A 12 V headlight switch is a steel box closed by this part, which insulates and carries six terminals. 50,000 a year. x runs rearward from the front end, y from the centre line.

- Box rim: x = 0 to 56 along the sides, front wall from x = 1.8, 33.4 mm wide, 1 mm walls. Tabs 4.4 mm wide rise from it, inner faces at y = ±15.7, centred at x = 4.6, 26.1 and 44.5 (+y) and 4.6, 26.1 and 40 (-y). They fold over this part.
- Rivets, 2.3 mm: (47.8, -8.5), (40.7, 0), (31.3, 0), (21.9, 0), (12.3, 8.5), (12.3, -8.5).
- Terminals point at 0, 55, 67, 90, 90 and 180 degrees. Behind each rivet a tail, 1.8 x 1.2 mm and up to 1.8 mm deep, stops it turning; its centre is 5.4 mm back.
- Two contact strips inside end in tips 3.4 mm wide, which rise 0.6 mm into this part between x = 33.3 and 35.6 at y = ±8.5.
- Loads: 25 N from pressing in a fuse, 30 N from a screwdriver. Warm contacts, damp air.
- The dashboard's back is at x = -2.2.

It must insulate, stay stiff beside warm contacts and take riveting, so I choose phenolic laminate. At 2.5 mm thick, the 1.8 mm tails end 0.7 mm short of the inner face, where contacts slide.

Every feature goes straight through, so a progressive die punches it from warmed flat sheet of a punching grade, holes first and outline last. The slots and the tail holes take separate strokes, as one pair stands only 1.7 mm apart. Even so, that web is thinner than the 2.5 mm sheet and may crack: trial punchings must show it sound, or the tail hole there is drilled instead. A laser would char the phenolic, and the carbon on the edges could conduct between terminals in damp air.

The outline is 56 x 34 mm. Six notches, 4.6 mm wide, give the tabs 0.1 mm on each side and at the bottom; they locate the board, and the folded tabs hold it down. Rivet holes are 2.4 mm for the 2.3 mm shanks.

The tail holes are round, 2.7 mm, and centred 5.2 mm behind the rivets. One round hole suits a terminal at any angle, and it leaves room for the bend above the tail. Two slots, 2.8 x 3.7 mm, take the strip tips and keep the strips from swinging about their rivets.

The model, in CadQuery:

```python
"""Board."""

from math import cos, radians, sin
import cadquery as cq

BOARD_L, BOARD_W, BOARD_CORNER = 56, 34, 1
BOARD_T, NOTCH_PLAY = 2.5, 0.1  # the case's tabs locate it in its notches
STEP = 9.4
A_X, D_X, FRONT_X, ROW_Y = 47.8, 21.9, 12.3, 8.5
TERMINALS = {  # the rivet's x and y, and the way that the screw head faces
    "A": (A_X, -ROW_Y, 0),  # battery
    "B": (D_X + 2 * STEP, 0, 55),  # parking lamps
    "C": (D_X + STEP, 0, 67),  # low beam
    "D": (D_X, 0, 90),  # high beam
    "E": (FRONT_X, ROW_Y, 90),  # tail lamps
    "F": (FRONT_X, -ROW_Y, 180)}  # fused feed
BOARD_HOLE, TAIL_HOLE, TAIL_HOLE_X = 2.4, 2.7, 5.2
T = 1
CASE_W = 33.4
TAB_W = 4.4
TABS = {1: (4.6, 26.1, 44.5), -1: (4.6, 26.1, 40)}  # x along each side
INNER_Y = CASE_W / 2 - T
PLAY = 0.3
TIP_W = 3.4
SLOT_L = 2.8
SLOT_X = 22.1


def board_edge(side):
    """One long edge of the board, with its three notches."""
    edge, bottom, half = BOARD_W / 2, INNER_Y - NOTCH_PLAY, TAB_W / 2 + NOTCH_PLAY
    corners = [(0, edge - BOARD_CORNER)]
    for x in TABS[side]:
        corners += [(x - half, edge), (x - half, bottom), (x + half, bottom), (x + half, edge)]
    corners[1] = (corners[1][0], CASE_W / 2)
    return [(x, side * y) for x, y in corners + [(BOARD_L, edge)]]


BOARD_OUTLINE = board_edge(-1) + board_edge(1)[::-1]
RIVET_HOLES = [(x, y) for x, y, _ in TERMINALS.values()]
TAIL_HOLES = [(x - TAIL_HOLE_X * cos(radians(a)), y - TAIL_HOLE_X * sin(radians(a))) for x, y, a in TERMINALS.values()]
STRIPS = [(FRONT_X, -ROW_Y), (FRONT_X, ROW_Y)]
SLOTS = [(x + SLOT_X, y) for x, y in STRIPS]
SLOT_W = TIP_W + PLAY

board = (
    cq.Workplane("XY")
    .polyline(BOARD_OUTLINE).close()
    .pushPoints(RIVET_HOLES).circle(BOARD_HOLE / 2)
    .pushPoints(TAIL_HOLES).circle(TAIL_HOLE / 2)
    .pushPoints(SLOTS).rect(SLOT_L, SLOT_W)
    .extrude(BOARD_T)
)

result = board
```
